The bush closes the gap round a cable where it leaves a motor's plastic hood, and saves the jacket from the hood's edge. Lengths run inward from the hood's front face; heights from the cable's centre.

- Cable: 7.4 mm, round.
- Hood: front wall 1.5 mm thick, with an upturned U notch 9.2 mm wide. Its rim lies 2.6 mm below the centre and its roof 4.8 mm above.
- A clamping rib stands across the hood 4.7 mm inward.
- Below, the motor's metal lies 4.7 to 4.8 mm under the centre. The gasket on it is cut away 12.8 mm wide in front of the hood and 9.6 mm wide behind its face.
- The cable may be tugged and bent; the bush must not come out with it.
- Splash protection to IP43. 5,000 a year.

Soft NBR can be squeezed into a plain notch, so the hood needs no precise seat, and the part can be compression moulded.

A sleeve 9.6 mm wide sits in the 9.2 mm notch and is pressed by 0.2 mm on each side. Outside, an arch 12.8 mm wide and 2.5 mm thick covers the notch's edge and fills the gap in the gasket. Its foot reaches 4.9 mm below the centre, down to the metal.

A tug is taken by a collar inside the hood, 14 mm wide, from 1.7 to 4.6 mm inward. Front wall and clamping rib shut it in with 0.1 to 0.2 mm of play. The collar reaches 0.1 mm past the roof, so the roof presses on it.

The mould parts behind the arch. The collar is wider than the sleeve and so an undercut, but rubber strips out past it. A short ring round the cable leads out of the arch.

The model, in build123d:

```python
"""Cable bush. z runs along the cable; z = 0 is the outlet's front face."""

from build123d import *

CABLE_D = 7.4
CABLE_Y = 47.2
OUTLET_H = 8.9
OUTLET_WALL = 1.5
OUTLET_Y = 44.6
ARCH_W, ARCH_T, ARCH_RISE, BUSH_FOOT = 12.8, 2.5, 1, 4.9
SLEEVE_W = 9.6
SLEEVE_L = 4.6
EAR_W = 14
EAR_PLAY = 0.1
HANGING = (Align.CENTER, Align.CENTER, Align.MAX)


def arch(z, width, foot, rise=0):
    """An upturned U about the cable."""
    with BuildSketch(Plane.XY.offset(z)) as shape:
        with Locations((0, rise)):
            Circle(width / 2)
            Rectangle(width, foot + rise, align=(Align.CENTER, Align.MAX))
        with Locations((0, -foot)):
            Rectangle(2 * width, width, align=(Align.CENTER, Align.MAX), mode=Mode.SUBTRACT)
    return shape.sketch


with BuildPart() as bush:
    extrude(arch(0, ARCH_W, BUSH_FOOT, ARCH_RISE), amount=-ARCH_T)
    fillet([e for e in bush.edges().group_by(Axis.Z)[0] if e.center().Y > 0.1 - BUSH_FOOT], 1)
    with Locations((0, 0, -ARCH_T)):
        Cone(CABLE_D / 2 + 0.5, CABLE_D / 2 + 1.1, 1, align=HANGING)
    extrude(arch(0, SLEEVE_W, BUSH_FOOT), amount=SLEEVE_L)
    # Collar, from the gasket up to the hood's roof
    with BuildSketch(Plane.XY.offset(SLEEVE_L)) as collar:
        with Locations((0, OUTLET_Y - CABLE_Y)):
            Rectangle(EAR_W, OUTLET_H - OUTLET_WALL + EAR_PLAY, align=(Align.CENTER, Align.MIN))
        fillet(collar.vertices().group_by(Axis.Y)[-1], 1.5)
    extrude(amount=OUTLET_WALL + 2 * EAR_PLAY - SLEEVE_L)
    Cylinder(CABLE_D / 2, 3 * SLEEVE_L, mode=Mode.SUBTRACT)

result = bush.part
```
